- One of two supports that carry a drone's wing on its tubular hull. The wing must be able to slide along the hull for balance, then stay put.
- Datum: hull axis. Hull diameter 88.9 mm.
- The wing's flat underside lies 53 mm above the axis. M4 bolts come down through it, 100.2 mm either side, and at the front support also 57 mm either side.
- A separate cap closes round the hull from below. Its ears reach up to 0.4 mm below the axis, with M4 screws 55 mm either side.
- Load: up to 400 N between wing and hull when it hits the water.
- A 9 mm band passes round the hull between the two supports, so keep it short along the hull.
- Salt water and sun. Four a year.

Sliding and then holding calls for a clamp, so the saddle is the upper half of a split ring. It stops 0.4 mm above the axis, which leaves 0.8 mm to the cap for the screws to draw up.

It is milled from 8 mm 6061 plate, drilled and tapped in a jig, and anodised. The threads are in the saddle itself, so no nuts are needed under the wing.

The top is a beam 8 mm deep, reaching 107 mm each way. Sloping struts carry it from the ears, and a triangular window on each side saves weight. About 4.5 mm of metal is left round the hull at the thinnest.

If the outer bolts take everything, each side has 200 N. From the bolt to the strut is 10 mm, so 2,040 N mm over 8 x 8² / 6 = 85 mm³ gives 24 MPa. The 3.5 mm corner radii suit the cutter.

CAD program (FreeCAD, mm):

```python
"""Wing saddle."""

import FreeCAD as App
import Part
from FreeCAD import Vector

PITCH = {2: 0.4, 2.5: 0.45, 3: 0.5, 4: 0.7}
TUBE_D = 88.9
TUBE_R = TUBE_D / 2
WING_FLOOR = 53
RIB = 1.6
RIB_PITCH = 214
RIB_SPANS = [RIB_PITCH * (k + 0.5) for k in range(4)]
BLOCK_SIDE = 12
BLOCK_X = RIB_SPANS[0] - RIB / 2 - BLOCK_SIDE / 2
BOLT_X = 57
SADDLE_THICK = 8
SADDLE_REACH = 107
SADDLE_BEAM = 8
SADDLE_EAR = 62
SADDLE_GAP = 0.4
CLAMP_X = 55
CLAMP_THREAD, MILL_R = 14, 3.5


def plate(corners):
    """A polygon as thick as the saddle, centred on the XY plane."""
    points = [Vector(x, y, -SADDLE_THICK / 2) for x, y in corners]
    face = Part.Face(Part.makePolygon(points + points[:1]))
    return face.extrude(Vector(0, 0, SADDLE_THICK))


def upright_edges(shape):
    return [e for e in shape.Edges if e.BoundBox.ZLength > SADDLE_THICK / 2]


def rounded(corners, radius):
    """A plate with round corners."""
    shape = plate(corners)
    return shape.makeFillet(radius, upright_edges(shape))


def bore(size, depth, origin, inward):
    """A hole that runs only inward from its origin."""
    return Part.makeCylinder(size / 2, depth, origin, inward)


def wing_saddle_body():
    under = WING_FLOOR - SADDLE_BEAM
    half = [(SADDLE_EAR, SADDLE_GAP), (SADDLE_EAR, 12), (SADDLE_REACH - 17, under), (SADDLE_REACH, under), (SADDLE_REACH, WING_FLOOR)]
    body = plate(half + [(-x, y) for x, y in half[::-1]])
    body = body.makeFillet(MILL_R, [e for e in upright_edges(body) if abs(abs(e.CenterOfMass.x) - half[2][0]) < 0.01])
    body = body.cut(Part.makeCylinder(TUBE_R, SADDLE_THICK, Vector(0, 0, -SADDLE_THICK / 2)))
    for side in (-1, 1):
        body = body.cut(rounded([(side * 27, under), (side * 84, under), (side * CLAMP_X, 9)], MILL_R))
    return body


saddle = wing_saddle_body()
for side in (-1, 1):
    for x in (BOLT_X, BLOCK_X):
        saddle = saddle.cut(bore(4, SADDLE_BEAM + 1, Vector(side * x, WING_FLOOR, 0), Vector(0, -1, 0)))
    clamp = Vector(side * CLAMP_X, SADDLE_GAP, 0)
    saddle = saddle.cut(bore(4, CLAMP_THREAD, clamp, Vector(0, 1, 0)))
    saddle = saddle.cut(bore(4 - PITCH[4], CLAMP_THREAD + 2, clamp, Vector(0, 1, 0)))

result = saddle.removeSplitter()
Part.show(result)
```
